We need the upright tube at the top of a children's unicycle fork. The saddle post slides and turns in it, and is locked at any height.

Take the tube's top end as datum.
- Post: 22 mm outside, with at least 65 mm always inserted.
- Clamp band: 25 mm bore, covering the top 20 mm. Its ears are at the rear, 3 mm apart, and draw together.
- Fork crown: a sleeve of 25.2 mm bore, from 133 to 173 mm down.
- Stop disc for the post: its upper face is 173 mm down.

The rider's 600 N may act 130 mm behind the post, which bends the tube with 78 Nm. The clamp must be able to grip the post without much force being lost in bending the tube. Heat from joining the fork may distort the bore. Outdoor use, rain included. 20,000 a year.

Stock 25 x 1.5 mm tube in S235 suits both the crown and the clamp. It is sawn to 173 mm, so it ends flush with the crown on the stop disc.

Its 22 mm bore would leave the post no play, so it is reamed to 22.225 mm, a 7/8 inch reamer. Reaming comes after welding, to remove the distortion. The wall left is 1.39 mm, with a section modulus of 576 mm³: 78 Nm gives 135 MPa at the crown, against a yield of 235 MPa.

A slot 3 mm wide runs 39 mm down the rear, in line with the gap between the clamp's ears. It reaches 19 mm below the band, so the top can close. Taking up the play needs π x 0.225 = 0.7 mm of the slot's width. The slot stops 26 mm above the end of a fully raised post, so the whole tube carries the full moment. Its lower end is round, to avoid a sharp corner. Paint keeps rust off the outside. The bore is masked and so stays bare, and rain can enter by the slot below the band: the bore must be greased before the post goes in, or the post may rust fast.

CAD program (CadQuery, mm):

```python
"""Seat tube. Its top is at z = 0, the slot at the rear."""

import cadquery as cq

CROWN_Z = 462
TUBE_D = 25
TUBE_TOP = 635
TUBE_BORE = 22.225  # reamed to 7/8 inch after welding
SLOT_W, SLOT_LONG = 3, 39

slot = cq.Workplane("YZ").slot2D(2 * SLOT_LONG, SLOT_W, 90).extrude(-TUBE_D)

seat_tube = (
    cq.Workplane("XY", origin=(0, 0, CROWN_Z - TUBE_TOP))
    .circle(TUBE_D / 2)
    .circle(TUBE_BORE / 2)
    .extrude(TUBE_TOP - CROWN_Z)
    .cut(slot)
)

result = seat_tube
```
